A satellite receiver hangs under a lid, over a square well in a cast housing. Its 2.5 mm lead needs a spare loop so that the lid can be lifted away, and below the well a steel bar swings past. Design what holds the loop and keeps it off the bar.

Datum: centre of the well, at the housing's top face; y to the rear, z up. The well is 62 × 62 mm with 10 mm corners and is open below. Round it runs a ledge 1.4 mm down, free for 3 mm; a gasket follows, and the lid closes at z = 0. The receiver, 34 mm square, reaches down to z = -6, and its plug to -12 just in front of the middle.

The bar sweeps a radius of 61 mm about a left-right axis at y = 23, z = -75. Under the well it comes up from the front and stops short of y = 20. The lead leaves to the rear at x = -20, under the well's rear wall, which ends at z = -12, and must not creep. -40 to +60 °C inside. 60 a year.

The bar's path decides the shape. At the rear it comes within 14 mm of the top face, while at the front there is depth to spare. So the floor follows a cylinder of radius 63.5 about the bar's axis, 2.5 mm clear of it, and the front drops to a depth of 33 mm, where the loop lies.

A curved floor in a thin box would need a mould, which 60 a year don't repay. Printed from PA12 powder it needs no tool and no supports, and nylon is tough enough for 1.5 mm walls.

The tray hangs by a rim, 1.2 mm thick and 2.7 mm wide, on the ledge inside the gasket. The rim's top lies 0.2 mm under the lid, so the lid still seats on metal. The walls stand 1.5 mm off the well, enough for printing tolerance.

At x = -20 a slot 2 mm wide, 0.5 mm narrower than the lead, cuts rim, rear wall and floor, the floor only from y = 23 on, behind the bar's reach. The lead is pressed in from above. A slot of the lead's own width has no squeeze, and a print that comes out 0.2 mm wide leaves the lead loose. At 2 mm, give or take that 0.2 mm, the slot squeezes the lead by 0.3 to 0.7 mm; how firmly it grips depends on the print and is to be tried.

The part in CadQuery (millimetres):

```python
"""Antenna tray. Holds the receiver's service loop and shuts the well off from the swinging bar; the lead leaves by the slot in its back."""

import cadquery as cq

ZENITH_AHEAD = 65
REBATE = (4.5, 1.4)
WELL_CORNER = 10
PAD_Y = -88
PAD_TOP = 75
WELL_SIDE = 62
TRAY_WALL, TRAY_GAP, TRAY_DEPTH, TRAY_RIM, TRAY_FLOOR_R = 1.5, 1.5, 33, (3, 1.2), 63.5  # hangs in the well by its rim, inside the gasket
GPS_LEAD_D = 2.5
LEAD_SQUEEZE = 0.5  # the slot is so much narrower than the lead
GPS_LEAD_X = -20
WELL_OPENING = (WELL_SIDE, WELL_SIDE, WELL_CORNER)


def widened(opening, by):
    return cq.Sketch().rect(opening[0] + 2 * by, opening[1] + 2 * by).vertices().fillet(opening[2] + by)


(rim, thick), top, drum = TRAY_RIM, TRAY_RIM[1] - REBATE[1], (0, -ZENITH_AHEAD - PAD_Y, -PAD_TOP)


def body(wall):
    return (
        cq.Workplane("XY", origin=(0, 0, top))
        .placeSketch(widened(WELL_OPENING, -TRAY_GAP - wall))
        .extrude(-(TRAY_DEPTH - wall))
        .cut(cq.Workplane("YZ", origin=drum).circle(TRAY_FLOOR_R + wall).extrude(WELL_SIDE / 2, both=True))
    )


slot = cq.Workplane("XY", origin=(GPS_LEAD_X, -ZENITH_AHEAD - PAD_Y, -TRAY_DEPTH)).box(
    GPS_LEAD_D - LEAD_SQUEEZE, WELL_SIDE, TRAY_DEPTH, centered=(True, False, False)
)
tray = (
    cq.Workplane("XY", origin=(0, 0, top))
    .placeSketch(widened(WELL_OPENING, rim - 0.3))
    .extrude(-thick)
    .union(body(0))
    .cut(body(TRAY_WALL))
    .cut(slot)
)

result = tray
```
